Inner half of the right foot's shell on a rolling toy robot. A gear case inside carries axles and ankle; the shell covers it and catches a tip. X is backward from the ankle, Y up from the floor, Z toward the other foot from the shell's seam; mm.

- Outer half: bosses 4.8 across with 1 mm spigots, for 2.3 × 8 screws driven from this side, at (−68, 13) and (37, 26.5).
- Gear case: face at Z 6.4, with pegs 2.9 across and 3 long at (−55, 28) and (−3, 10.5).
- Wheels: up to 26.5 across, Z 15 to 22, axles at (−47, 13) and (25.5, 13).
- Shin: its ankle, radius 21 about (0, 36), swings ±10° in the foot.
- Tipped over its toe or heel, the robot puts 9 N on the shell.
- 60,000 a year.

The case does the carrying, so this can be a plain ABS shell with 2 mm walls, 127 mm long and 39 mm deep. The broad band round ankle and heel and the two toe grooves are sunk by 0.7 mm, which leaves 1.3 mm of wall there. Two bosses with 3.1 mm holes slip over the case's pegs. They locate the shell and pass a tipping load into the case.

The sole lies at Y 3. Under toe and heel, ramped skids come down to Y 2, so they touch only when the robot tips, and slide over small steps instead of digging in. Two windows 25.6 mm long let the wheels through. Their walls lean by 3°, because core and cavity shut against each other there.

The mouth follows the ankle with at least 0.5 mm of clearance, which a round ankle keeps through its whole swing. The screw heads sink into wells on this side, out of sight between the feet. A 13 mm cup at (−25, 17) stays empty in this half.

The model, in CadQuery:

```python
"""Right foot inner."""

import math
import cadquery as cq

WALL = 2.0
RELIEF = 0.7
DRAFT, BOSS_DRAFT, BORE_DRAFT, SHUT_DRAFT = 1.5, 0.7, 0.6, 3
CLEAR_D = 2.6
WELL_D = 5.0
BOSS_D = 4.8
WELL_BOSS_D = 7.4
SEAT, SPIGOT = 2.4, 1.0
ANKLE_Y = 36
MOTOR_L = 25
ANKLE_R = 21
FOOT = [(3, -77, 46, 38, 38, 2.5), (9, -79.5, 46.5, 39, 39, 2.5), (18, -80.5, 46, 39, 39, 2.45), (28, -79, 44, 36.5, 36.5, 2.4), (37, -74.5, 39, 31.5, 31.5, 2.4),
        (44, -66.5, 32, 25, 25, 2.5), (49, -56.5, 24, 18.5, 18.5, 2.6), (52, -45, 16, 12.5, 12.5, 2.7)]
FOOT_CREST = 4
FOOT_MOUTH = [(-46.5, 60), (-46.5, 46), (-41, 41.5), (-32, 38), (-28, 29), (-14, 22), (14, 22), (26, 29), (34.5, 32), (34.5, 60)]
FOOT_BAND = [(-63, 58), (-57, 45), (-53, 37), (-47, 27), (-38, 23), (-32, 17), (-28, 10), (-5, 8.5), (52, 8.5), (52, 58)]
TOE_GROOVES = [((-71.9, 38.5), (-77.4, 28), 4.4, 8), ((-66.9, 37.5), (-72.9, 26), 5.6, 15.5)]  # ends, width, and how far from the seam each begins
FOOT_SCREWS, WHEEL_WINDOW = [(-68, 13), (37, 26.5)], 25.6
SKIDS, SKID = (-72, 41), [(1, 2), (3.8, 3.6)]  # ramped pads under toe and heel, against tipping
WHEEL_D = 26
WHEEL_Z = (15, 22)
DRIVE_AXLE, IDLE_AXLE, FOOT_MOTOR_AT = (-47, WHEEL_D / 2), (25.5, WHEEL_D / 2), (-25, 17)
FOOT_CASE_HALF = 6.4
FOOT_PEGS = [(-55, 28), (-3, 10.5)]


def tan(degrees):
    return math.tan(math.radians(degrees))


def polar(radius, degrees, centre=(0, 0)):
    return centre[0] + radius * math.cos(math.radians(degrees)), centre[1] + radius * math.sin(math.radians(degrees))


def symmetric(points):
    """A closed outline from its +X half."""
    return [*points, *[(-x, y) for x, y in points[::-1] if x]]


def post(at, d, z0, z1, draft=0.0):
    """A round post or hole along Z, d across at z0, narrowing toward z1 by the draft."""
    base, way = cq.Vector(at[0], at[1], z0), cq.Vector(0, 0, math.copysign(1, z1 - z0))
    high = abs(z1 - z0)
    if draft:
        return cq.Solid.makeCone(d / 2, d / 2 - high * tan(draft), high, base, way)
    return cq.Solid.makeCylinder(d / 2, high, base, way)


def grown(points, by):
    """A polygon with every side moved outward."""
    sides = list(zip(points, [*points[1:], points[0]]))
    way = by * math.copysign(1, sum(a[0] * b[1] - a[1] * b[0] for a, b in sides))
    normals = [cq.Vector(b[1] - a[1], a[0] - b[0]).normalized() for a, b in sides]
    return [(cq.Vector(p) + (m + n) * (way / (1 + m.dot(n)))).toTuple()[:2] for p, m, n in zip(points, [normals[-1], *normals], normals)]


def outline(points, z=0.0, radius=0.0):
    wire = cq.Wire.makePolygon([cq.Vector(x, y, z) for x, y in points], close=True)
    if not radius:
        return wire
    face = cq.Face.makeFromWires(wire)
    return face.fillet2D(radius, face.Vertices()).outerWire()


def prism(points, z0, z1, draft=1.0, radius=0.0):
    """A polygon at z0 carried to z1, narrowing by the draft."""
    less = abs(z1 - z0) * tan(draft)
    return cq.Solid.makeLoft([outline(grown(points, by), z, radius and max(radius + by, 0.3)) for by, z in ((0, z0), (-less, z1))], True)


def oblong(x0, x1, y0, y1):
    return [(x0, y0), (x1, y0), (x1, y1), (x0, y1)]


def turned(profile, at):
    """A solid of revolution about Z at a place, from (along, radius) points."""
    return (
        cq.Workplane("XZ")
        .polyline([(r, a) for a, r in profile])
        .close()
        .revolve(360, (0, 0, 0), (0, 1, 0))
        .translate((at[0], at[1], 0))
    )


def beyond(shape, origin, normal):
    """What lies on the normal's side of a plane along X."""
    space = cq.Workplane(cq.Plane(origin, (1, 0, 0), normal)).rect(400, 400).extrude(200)
    return shape.intersect(space.val())


def even(rows, step):
    """Rows at even steps, on curves that pass through the given ones and never overshoot them."""
    steps = [math.hypot(b[0] - a[0], max(abs(v - u) for u, v in zip(a[1:4], b[1:4]))) for a, b in zip(rows, rows[1:])]
    rates = [[(v - u) / h for u, v in zip(a, b)] for a, b, h in zip(rows, rows[1:], steps)]
    slopes = [rates[0], *([2 * p * q / (p + q) if p * q > 0 else 0 for p, q in zip(a, b)] for a, b in zip(rates, rates[1:])), rates[-1]]
    out, count = [], max(round(sum(steps) / step), 4) + 1
    for i in range(count):
        s, k = i * sum(steps) / (count - 1), 0
        while k < len(steps) - 1 and s > steps[k]:
            s, k = s - steps[k], k + 1
        t, h = s / steps[k], steps[k]
        out.append([(1 + 2 * t) * (1 - t) ** 2 * a + t * (1 - t) ** 2 * h * p + t * t * (3 - 2 * t) * b + t * t * (t - 1) * h * q
                    for a, b, p, q in zip(rows[k], rows[k + 1], slopes[k], slopes[k + 1])])
    return out


def arch(x0, x1, high, n, crest):
    """Thirteen evenly spaced (x, z) of a half section that rises from 1 under the parting. n: 2 an ellipse, 3 full."""
    fine = []
    for k in range(241):
        c, s = math.cos(k * math.pi / 240), abs(math.sin(k * math.pi / 240)) ** (2 / n) if 0 < k < 240 else 0
        half = x1 - crest if c > 0 else crest - x0
        fine.append(cq.Vector(crest + (half - min(tan(DRAFT) * high, half / 2) * s) * math.copysign(abs(c) ** (2 / n), c), (high + 1) * s - 1))
    run = [0]
    for a, b in zip(fine, fine[1:]):
        run.append(run[-1] + (b - a).Length)
    points, i = [fine[0]], 0
    for k in range(1, 12):
        s = run[-1] * k / 12
        while run[i + 1] <= s:
            i += 1
        points.append(fine[i] + (fine[i + 1] - fine[i]) * ((s - run[i]) / (run[i + 1] - run[i])))
    return [*points, fine[-1]]


def hood(arc, origin, across, up):
    """A closed section in the plane that across and up span: a spline through the arc's points, and its base."""
    points, pace = [origin + across * p.x + up * p.y for p in arc], (arc[1] - arc[0]).Length
    ways = [(up * way - across * tan(DRAFT)) * pace for way in (1, -1)]
    spline = cq.Edge.makeSpline(points, tangents=ways, parameters=list(range(len(points))), scale=False)
    return cq.Wire.assembleEdges([spline, cq.Edge.makeLine(points[-1], points[0])])


def body(rows, inset, crest, step):
    """The half above XY of a smooth solid lofted along Y. inset gives the same form so much further in.
    Both end faces lean by the draft."""
    rows = even([(y, x0, x1, high, n) for y, x0, x1, high, _, n in rows], step)
    sections = []
    for k, (y, x0, x1, high, n) in enumerate(rows):
        a, b = rows[max(k - 1, 0)], rows[min(k + 1, len(rows) - 1)]
        run = b[0] - a[0]
        slant = [math.atan2(way * (b[i] - a[i]), run) for i, way in ((1, -1), (2, 1), (3, 1))]
        mean = sum(slant) / 3
        along = inset * math.sin(mean) * 0.9
        by = [inset * min((1 - math.sin(mean) * math.sin(t)) / math.cos(t), 1.6) for t in slant]
        x0, x1, high, y = x0 + by[0], x1 - by[1], high - by[2], y + along
        lean = tan(DRAFT) * (1 - 2 * k / (len(rows) - 1))
        points = arch(x0, x1, high, n, crest)
        sections.append(hood(points, cq.Vector(0, y, 0), cq.Vector(1, 0, 0), cq.Vector(0, lean, 1)))
    solid = beyond(cq.Solid.makeLoft(sections), (0, 0, 0), (0, 0, 1))
    if inset > 0:
        for at, way in ((rows[0][0] + inset, 1), (rows[-1][0] - inset, -1)):
            solid = beyond(solid, (0, at, 0), (0, way, -tan(DRAFT)))
    return solid


def stripe(a, b, wide):
    """The outline of a strip from a to b."""
    side = cq.Vector(b[1] - a[1], a[0] - b[0]).normalized() * (wide / 2)
    return [(cq.Vector(p) + side * way).toTuple()[:2] for p, way in ((a, 1), (b, 1), (b, -1), (a, -1))]


def around(at, x, y):
    """The outline of an oblong x by y about a point."""
    return oblong(at[0] - x / 2, at[0] + x / 2, at[1] - y / 2, at[1] + y / 2)


def shifted(points, by):
    return [(x + by[0], y + by[1]) for x, y in points]


def pillar(at, z0=0.0, d=BOSS_D):
    """A boss under a shell's roof, whose free end is at z0."""
    return post(at, d, z0, 50, -BOSS_DRAFT)


def well(at):
    """The well that a screw's head sinks into."""
    return post(at, WELL_D, SEAT, 50, -BOSS_DRAFT)


def roof(room, at, radius):
    """How high a hole of that radius may rise in a boss and stay under the wall."""
    tops = []
    for a in range(0, 360, 90):
        x, y = polar(radius, a, at)
        line = cq.Edge.makeLine(cq.Vector(x, y, 1), cq.Vector(x, y, 60))
        tops.append(max(v.Z for v in line.intersect(room).Vertices()))
    return min(tops)


def bore(at, d, z0, z1, draft=BORE_DRAFT, lead=0.3):
    """A cored hole, d across behind its lead-in at z0."""
    way = math.copysign(1, z1 - z0)
    return turned([(z0, 0), (z0, d / 2 + lead), (z0 + way * lead, d / 2), (z1, d / 2 - abs(z1 - z0) * tan(draft)), (z1, 0)], at)


def foot_form(inset=0.0):
    return body(FOOT, inset, FOOT_CREST, 6)


def foot_notches():
    """The sole's windows for the wheels."""
    return [prism(around((x, 4), WHEEL_WINDOW, 8), 0, WHEEL_Z[1] + 1, SHUT_DRAFT) for x, _ in (DRIVE_AXLE, IDLE_AXLE)]


def foot_mouth():
    """The opening that the shin stands in."""
    return [prism(FOOT_MOUTH, 0, 45, -0.6), post((0, ANKLE_Y), 2 * ANKLE_R + 1, 10, 45, -0.6)]


foot = cq.Workplane(obj=foot_form())

sunk = [prism(FOOT_BAND, -1, 45, -1, 2), *[prism(stripe(a, b, wide), z, 32, -0.6, 1.1) for a, b, wide, z in TOE_GROOVES]]
relief = foot_form(RELIEF)
for tool in sunk:
    foot = foot.cut(tool.cut(relief))

for x in SKIDS:
    foot = foot.union(prism(shifted(symmetric(SKID), (x, 0)), 0, 4, 2))

# the cup takes the rear of the motor, and keeps it in the gear case's seat
room, rear = foot_form(WALL), FOOT_CASE_HALF + MOTOR_L + 0.2
cup = pillar(FOOT_MOTOR_AT, rear, 13).cut(post(FOOT_MOTOR_AT, 10.2, rear, rear + 2), post(FOOT_MOTOR_AT, 8, rear, 51, 1))
bosses = [pillar(at, 0, WELL_BOSS_D) for at in FOOT_SCREWS]
pegs = [pillar(at, FOOT_CASE_HALF + 0.05, 5.2) for at in FOOT_PEGS]
foot = foot.cut(room.cut(*bosses, cup, *pegs))

for at in FOOT_SCREWS:
    socket = turned([(0, 0), (0, BOSS_D / 2 + 0.15), (SPIGOT, BOSS_D / 2 - 0.05), (SPIGOT, CLEAR_D / 2), (SEAT + 1, CLEAR_D / 2), (SEAT + 1, 0)], at)
    foot = foot.cut(well(at)).cut(socket)

for at in FOOT_PEGS:
    foot = foot.cut(bore(at, 3.1, FOOT_CASE_HALF + 0.05, roof(room, at, 1.5)))

for tool in [*foot_notches(), *foot_mouth()]:
    foot = foot.cut(tool)

result = foot
```
